Inside an alternator's tubular housing, a fan draws air through the windings and throws it out of slots in the housing. Keep that air from flowing back.

Lengths are from the housing's drive end.
- Housing: 275.16 mm bore. Its air slots end at 35.5.
- Fan: 244 mm across, its open blades facing the windings at 41. The blades begin at a diameter of 144.
- A grommet for the power leads passes the housing's wall; its edge is at 47.5. The fan must not blow on it.
- The windings' ends reach to 49.
- At assembly the housing, with this part fixed in it, slides over a rotor 142 mm across.
- Air here is warm and can be damp. 20,000 a year.

Between the fan's blades at 41 mm and the grommet at 47.5 there is room for a thin wall and little else. I draw a shallow cup from 1.21 mm DC01 and pierce its eye. Its rim is held to the housing by eight MIG tacks, 5 mm long, along its edge, each between two slots, and both are painted together. Spot welds would not do: past its bend the rim has only 4.8 mm of flat, and this sheet wants about 12.

The wall stands from 44.3 to 45.5 mm. That leaves 3.3 mm to the turning blades and 3.5 to the windings. It closes the blades' open side, so little air can slip back over them, and it puts the grommet on the suction side, away from the blast.

The eye is 150 mm across. The blades begin at 144, so nearly all the air enters inside them, and the 142 mm rotor passes with 4 mm all round. With an eye of 140 the housing could not be fitted over the rotor.

The rim is 9.5 mm long and points toward the fan. It ends at 36 mm, half a millimetre before the slots, and so covers none of them.

The model, in CadQuery:

```python
"""Fan shroud. x runs along the shaft toward the housing's drive end, which lies at x = -37."""

import cadquery as cq

GAUGE_18 = 1.21
GAUGE_10 = 3.42
SHELL_R = 141
SHELL_T = GAUGE_10
SHELL_IN = SHELL_R - SHELL_T
SHROUD_X, SHROUD_RIM, SHROUD_EYE = -82.5, 9.5, 150

# Leads the air from the windings into the fan's eye, and shuts the fan off from the lead hole
shroud = (
    cq.Workplane("YZ", origin=(SHROUD_X, 0, 0))
    .circle(SHELL_IN)
    .extrude(SHROUD_RIM)
    .faces("<X")
    .edges()
    .fillet(3.5 + GAUGE_18)
    .faces(">X")
    .shell(-GAUGE_18)
    .faces("<X")
    .workplane()
    .hole(SHROUD_EYE)
)

result = shroud
```
